At each pole of a toy's 3 V battery holder, a lead 1.1 mm over its insulation has to be joined to a 2 mm brass rivet that comes out through an ABS wall. The rivet's tube is rolled over to 3.2 mm across and leaves 0.4 mm for this piece between itself and the wall; a rib beside it stands 2.1 mm off the wall, and nothing live should stand higher. It carries 0.25 A in running and 0.7 A with the motor stalled, must hold the wire while it is soldered, and 100,000 are used each year, two per toy.

Soldering on the ABS wall would melt it, so the lead is soldered first and the tag riveted on afterwards. The joint must then stay clear of both the wall and the rivet tool.

The tag is stamped from 0.4 mm brass C260, which fills the room under the rivet, takes solder and bends without cracking. It is 3.6 mm wide with a 2.1 mm hole, so the rolled tube lies wholly on flat metal.

The bend starts 2.2 mm from the hole's centre, outside the tube's 1.6 mm radius. From there an ear 3.6 mm long rises at 25°. That lifts the solder off the wall, yet its tip ends about 2.0 mm out, just below the rib.

A 1.3 mm hole in the ear lets the bare wire be hooked through, so it holds itself while it is soldered. Both ends are rounded. The section of 3.6 × 0.4 mm is far more than 0.7 A needs.

The model, in CadQuery:

```python
"""Solder tag. Its lead is hooked through the bent ear and soldered before the tag is riveted on."""

import cadquery as cq

STUD_HOLE_D = 2.1
STRIP_T = 0.4
TAG_W, TAG_BEND_X, TAG_BEND_R, TAG_BEND, TAG_EAR_L = 3.6, 2.2, 0.5, 25, 3.6  # the ear stands off the wall
TAG_HOLE_AT, TAG_HOLE_D = 2, 1.3  # along the ear
TAG_EAR = cq.Location((TAG_BEND_X, 0, STRIP_T + TAG_BEND_R), (0, -TAG_BEND, 0)) * cq.Location(
    (0, 0, -STRIP_T - TAG_BEND_R)
)  # on the tag

tag = (
    cq.Workplane("XY", origin=(-TAG_W / 2, 0, 0))
    .box(TAG_W / 2 + TAG_BEND_X, TAG_W, STRIP_T, centered=(False, True, False))
    .edges("|Z and <X")
    .fillet(TAG_W / 2 - 0.1)
    .faces(">Z")
    .workplane(origin=(0, 0, 0))
    .hole(STUD_HOLE_D)
)

bend = (
    cq.Workplane("YZ", origin=(TAG_BEND_X, 0, STRIP_T + TAG_BEND_R))
    .moveTo(0, -TAG_BEND_R - STRIP_T / 2)
    .rect(TAG_W, STRIP_T)
    .revolve(TAG_BEND, (0, 0, 0), (-1, 0, 0))
)

ear = (
    cq.Workplane("XY")
    .box(TAG_EAR_L, TAG_W, STRIP_T, centered=(False, True, False))
    .edges("|Z and >X")
    .fillet(TAG_W / 2 - 0.1)
    .faces(">Z")
    .workplane(origin=(TAG_HOLE_AT, 0, 0))
    .hole(TAG_HOLE_D)
)

result = tag.union(bend).union(cq.Workplane(obj=ear.val().moved(TAG_EAR)))
```
